Two wheels on one shaft each wind up a roller chain to raise a carrier by 1,060 mm. Please design the wheel.

- Chain: 16B-1, pitch 25.4 mm, roller 15.88 mm, 17.02 mm between the inner plates. Three pitches are already wound when the carrier is at its lowest.
- The chain ends on the wheel. Its connecting link fits a hardened bush, 15 mm outside and 25 mm long, on the chain's pitch line. There is no room for a loose tail, and the chain may not lie on itself.
- The wheel sits on a hub with a 109.9 mm spigot and must run true to the shaft.
- Nothing may reach further than 240 mm from the axis.

Each chain normally pulls 4.5 kN, or 9 kN if the other fails. The hall is dry and dusty. Yearly need: 12.

The chain may not lap itself, so the wheel has to take it all in under one turn: 1,060 / 25.4 = 41.7 pitches, plus 3, is 44.7. I choose 50 teeth. The pitch radius is 12.7 / sin 3.6° = 202.3 mm and the tips are 416 mm across, well inside the room.

Only 49 gaps are cut. Where the fiftieth would be, a lug of 13 mm radius stands on the pitch line and holds the bush. It has 5.5 mm of wall round the 15 mm hole; with 9 kN on that wall alone, less its chamfers, that is 115 MPa in S355.

The disc is 15 mm thick, 2 mm less than the chain's inner width, and its teeth have 2 mm chamfers to lead the chain on.

For a dozen a year I plasma-cut the disc and mill the 110 mm bore, rim and teeth in one clamping, so that the teeth run true to the bore. The bore is chamfered on both sides for its joint with the hub.

The model, in CadQuery:

```python
"""Lifting wheel. One tooth gap is left as a lug, for the chain's last pin."""

import math
import cadquery as cq

LEAD_IN = 1
LIFT_CHAIN = (25.4, 15.88, 17.02, 8.28, 21, 38)  # 16B-1: pitch, roller, inner width, pin, plate height, pin length
WHEEL_TEETH, WHEEL_D, WHEEL_T = 50, 416, 15
WHEEL_R = LIFT_CHAIN[0] / 2 / math.sin(math.pi / WHEEL_TEETH)
WHEEL_LUG_R, LUG_BUSH_D = 13, 15  # DIN 179 bush
LUG_FILLET = 7
SEAT_PLAY, FLANK_ANGLE, TOOTH_LEAD = 0.2, 28, 2
WHEEL_BORE = 110


def tooth_gap(roller, pitch_r, tip_r):
    """The gap on +x: a flank's outer end, where it meets the roller's seat, and the seat's floor."""
    seat, lean = roller / 2 + SEAT_PLAY, math.radians(FLANK_ANGLE)
    meet = (pitch_r - seat * math.sin(lean), seat * math.cos(lean))
    return (tip_r, meet[1] + (tip_r - meet[0]) * math.tan(lean)), meet, (pitch_r - seat, 0)


def cut_teeth(body, chain, teeth, tip_r, thick, first=0):
    out, meet, floor = tooth_gap(chain[1], chain[0] / 2 / math.sin(math.pi / teeth), tip_r)
    gap = (
        cq.Workplane("XY")
        .moveTo(*meet)
        .threePointArc(floor, (meet[0], -meet[1]))
        .lineTo(out[0], -out[1])
        .lineTo(*out)
        .close()
        .extrude(thick)
        .val()
    )
    step = 360 / teeth
    gaps = (
        cq.Workplane("XY")
        .polarArray(0, first * step, step, teeth - first, fill=False)
        .eachpoint(lambda loc: gap.moved(loc))
    )
    return body.cut(gaps)


def wheel_disc():
    """The disc and its lug, with the corners between them filleted."""
    disc_r = WHEEL_D / 2
    to_disc, to_lug = disc_r + LUG_FILLET, WHEEL_LUG_R + LUG_FILLET
    # centre of the upper fillet, and where it touches the disc and the lug
    x = (to_disc**2 + WHEEL_R**2 - to_lug**2) / (2 * WHEEL_R)
    y = math.sqrt(to_disc**2 - x**2)
    on_disc = (x * disc_r / to_disc, y * disc_r / to_disc)
    on_lug = (WHEEL_R + (x - WHEEL_R) * WHEEL_LUG_R / to_lug, y * WHEEL_LUG_R / to_lug)
    return (
        cq.Workplane("XY")
        .moveTo(on_disc[0], -on_disc[1])
        .threePointArc((-disc_r, 0), on_disc)
        .tangentArcPoint(on_lug, relative=False)
        .threePointArc((WHEEL_R + WHEEL_LUG_R, 0), (on_lug[0], -on_lug[1]))
        .tangentArcPoint((on_disc[0], -on_disc[1]), relative=False)
        .close()
    )


piece = wheel_disc().extrude(WHEEL_T).faces("|Z").edges().chamfer(TOOTH_LEAD)
piece = cut_teeth(piece, LIFT_CHAIN, WHEEL_TEETH, WHEEL_D / 2, WHEEL_T, first=1)
piece = piece.faces(">Z").workplane(origin=(0, 0, 0)).hole(WHEEL_BORE)
piece = (
    piece.faces("|Z")
    .edges(cq.selectors.BoxSelector(
        (-WHEEL_BORE, -WHEEL_BORE, -1), (WHEEL_BORE, WHEEL_BORE, WHEEL_T + 1), boundingbox=True
    ))
    .chamfer(LEAD_IN / 2)
)
piece = piece.faces(">Z").workplane(origin=(0, 0, 0)).pushPoints([(WHEEL_R, 0)]).hole(LUG_BUSH_D)

result = piece
```
